This part carries the thread feed of a cleaning pen and slides 8 mm under a fixed frame. Datum: its rear face, pen axis, z up, in mm.
- Channel 12.6 square; frame plate at z 5.05, its ribs at y ±4.15 to 5.0 down to z 3.15; front stop x 55.
- Two reels: 9.6 across, 8.1 high, bore 3.1, with a 6 mm check wheel at the bottom (20 teeth, 0.3 deep). Take-up axis x 11.5. Stop both running back. Sunk 1.7 into the take-up reel's hollow top, a pinion, bore 3, turns on the same axle from z 1.25 to 4.85.
- Shaft: neck 3, end face x 34. Keep x 35.5 to 49 clear.
- Nozzle: 7 across from x 49.2; flanges 1.3 thick at x 50.4 and 52.7. It pushes back with 50 N.
- Return spring: 5 outside, 4 inside, against a wall at x −23.2. End the stroke at 8.
- Frame's click ridge: crest x −18.55, y 4.25, z above 1.25.
- Thread 0.2, level with the axis; the used run pulls 2.5 N.
- 200,000 a year.

Reels, shaft and nozzle drop in from above, so the carriage is an open box in acetal, which slides well and makes good spring fingers. Shaft and nozzle lie in seats that flare upward.

The supply axle stands 13 mm from the take-up, clear of its flange. Under each reel a 7.5 x 0.8 mm finger rides the check wheel. Lifted 0.45 mm, it strains 1.5 x 0.8 x 0.45 / 7.5² = 1%.

Pegs lead the thread. At two of them the used run turns about 70 degrees, a side pull of 2.9 N. On a bare 1.2 mm peg, 5.15 mm above the floor, that is 88 MPa and the peg would yield. Ribs up to 0.9 mm below the thread bring it to about 19 MPa.

A 3.4 mm post runs 15.2 mm back inside the spring, so it meets the wall after exactly 8 mm and takes the 50 N at 11 MPa on its 2.4 mm end face. Beside it an 11 mm finger, tapering from 1.4 to 0.8 mm, makes the click.

CAD program (CadQuery, mm):

```python
"""Carriage."""

from math import radians, tan
import cadquery as cq

DRAFT = 0.5
SLOPE = tan(radians(DRAFT))
PLAY = 0.1  # a side, on what slides or turns
THIN = 0.8  # flanges, ribs and fingers
STROKE = 8
RAIL = 6.3
PLATE = 1.1
SPRING_X = 2.8
CORNER = 0.6
RIB_Y = 4.15
RIB_W = 0.85
RIB_Z = 3.15
CLICK_L = 11
CLICK_H = 2.8
CLICK_ROOT = 1.4
CLICK_Y = 4.25
CLICK_RISE = 0.65
UNIT = RAIL - 0.15  # half the width of frame and carriage, whose tolerances stack between the rails
CEILING = UNIT - PLATE
CARRIAGE_X, CARRIAGE_L, SIDE, BACK_WALL, POST_D = 26, 55, 1, 1.4, 3.4
TAKE_UP_X, SUPPLY_X, GATE_X, BULKHEAD_X, CROSS_WALL_X = 11.5, 24.5, 31.3, 33, 49.2  # from the carriage's rear
AXLE_D, FINGER_L, FINGER_H, FINGER_PRELOAD = 2.9, 7.5, 1, 0.15
PEG_D, PEG_X, PEG_Y, PEG_TOP, GATE_Y, GATE_W, BRACE_TOP = 1.2, 4.4, 3.8, 1.5, 1.1, 1, -0.9
RATCHET_DEPTH = 0.3
WHEEL_R = 3
FLOOR = SIDE - UNIT
NECK_D = 3
NECK_SEAT = 1.2
RETURN_SPRING = dict(wire=0.5, outer=5, active_coils=22, free_length=38, fitted_length=CARRIAGE_X - SPRING_X)  # 4.7 to 7.2 N
ROOT_D = 7


def outline(points, z=0):
    return cq.Workplane("XY", origin=(0, 0, z)).polyline(points).close()


def profile(points):
    """Half section about X through (x, diameter) points."""
    return outline([(x, d / 2) for x, d in points])


def strip(x0, x1, y0, y1, z):
    return cq.Workplane("XY", origin=((x0 + x1) / 2, (y0 + y1) / 2, z)).rect(x1 - x0, y1 - y0)


def cradle(x, d):
    """Round seat across X, flared open along Z."""
    return (
        cq.Workplane("YZ", origin=(x, 0, 0))
        .moveTo(-d / 2, 0)
        .threePointArc((0, -d / 2), (d / 2, 0))
        .lineTo(d / 2 + 0.4, RAIL)
        .lineTo(-d / 2 - 0.4, RAIL)
        .close()
    )


inner, mid_wall = UNIT - SIDE - PLAY, UNIT - SIDE / 2
post_l, finger_y, click_y = RETURN_SPRING["fitted_length"] - STROKE, -WHEEL_R, CLICK_Y - THIN

# Open box
part = strip(0, CARRIAGE_L, -UNIT, UNIT, 0).extrude(CEILING, taper=DRAFT)
part = part.union(strip(0, CARRIAGE_L, -UNIT, UNIT, 0).extrude(-UNIT, taper=DRAFT))
part = part.faces("<Z").edges().chamfer(CORNER)
flare = 2 * UNIT * SLOPE  # the cavity is drawn at its wide upper end and narrows to the floor
part = part.cut(
    strip(BACK_WALL - flare, CARRIAGE_L - SIDE + flare, -inner - flare, inner + flare, FLOOR + 2 * UNIT)
    .extrude(-2 * UNIT, taper=DRAFT)
)
for y in (RIB_Y, -RIB_Y - RIB_W):
    part = part.cut(strip(0, 2 * BACK_WALL, y - 2 * PLAY, y + RIB_W + PLAY, CLICK_H).extrude(RIB_Z))  # for the frame's ribs

# Seats of the shaft and the nozzle; the shaft's small end bears on the bulkhead, round the thread's gate
for x, t, top in ((BULKHEAD_X, SIDE + NECK_SEAT, RIB_Z), (CROSS_WALL_X, SIDE, CEILING)):
    part = part.union(
        strip(x + FLOOR * SLOPE, x + t - FLOOR * SLOPE, -mid_wall, mid_wall, FLOOR)
        .extrude(top - 3 * PLAY - FLOOR, taper=DRAFT)
    )
for x, d in (
    (BULKHEAD_X + SIDE / 2, GATE_W),
    (BULKHEAD_X + 2 * SIDE, NECK_D),
    (CROSS_WALL_X + SIDE / 2, ROOT_D),
    (CARRIAGE_L - SIDE / 2, ROOT_D),
):
    part = part.cut(cradle(x, d + 2 * PLAY).extrude(SIDE, both=True))

# For each reel an axle, and over a window a check finger, drawn into the wheel by its preload
for x in (TAKE_UP_X, SUPPLY_X):
    axle = cq.Workplane("XY", origin=(x, 0, FLOOR)).circle(AXLE_D / 2).extrude(CEILING - 3 * PLAY - FLOOR, taper=DRAFT)
    part = part.union(axle)
    part = part.cut(strip(x - FINGER_L, x + 1, finger_y - 2 * THIN, finger_y + 1.4, FLOOR).extrude(-SIDE))
    part = part.union(strip(x - FINGER_L - SIDE, x - FINGER_L, -mid_wall, 0, FLOOR).extrude(FINGER_H))
    finger = [(-FINGER_L, -THIN), (-0.02, -THIN), (-0.02, RATCHET_DEPTH + FINGER_PRELOAD), (-1, 0), (-FINGER_L, 0)]
    part = part.union(outline([(x + u, finger_y + v) for u, v in finger], FLOOR).extrude(FINGER_H))

# Pegs lead the used thread clear of the fresh pack, and both runs into the shaft
pegs = (
    cq.Workplane("XY", origin=(0, 0, FLOOR))
    .pushPoints([(TAKE_UP_X + PEG_X, PEG_Y), (SUPPLY_X + PEG_X, PEG_Y), (GATE_X, GATE_Y), (GATE_X, -GATE_Y)])
    .circle(PEG_D / 2)
    .extrude(PEG_TOP - FLOOR, taper=DRAFT)
)
part = part.union(pegs)

# Ribs below the thread brace the two pegs round which the used run turns sharply
for brace in (
    strip(GATE_X, BULKHEAD_X + SIDE / 2, GATE_Y - THIN / 2, GATE_Y + THIN / 2, FLOOR),
    strip(SUPPLY_X + PEG_X - THIN / 2, SUPPLY_X + PEG_X + THIN / 2, PEG_Y, mid_wall, FLOOR),
):
    part = part.union(brace.extrude(BRACE_TOP - FLOOR, taper=DRAFT))

# The spring's post, whose end stops the stroke, stands here and not on the frame
post = profile(
    [(SIDE / 2, 0), (SIDE / 2, POST_D), (0.5 - post_l, POST_D), (-post_l, POST_D - 1), (-post_l, 0)]
).revolve(360, (0, 0, 0), (1, 0, 0))
part = part.union(post)

# Click finger
click = outline(
    [
        (SIDE / 2, click_y),
        (SIDE / 2, click_y + CLICK_ROOT),
        (0.55 - CLICK_L, CLICK_Y),
        (-CLICK_L, CLICK_Y + CLICK_RISE),
        (-THIN - CLICK_L, CLICK_Y),
        (-THIN - CLICK_L, click_y),
    ]
).extrude(CLICK_H)
part = part.union(click)

result = part
```
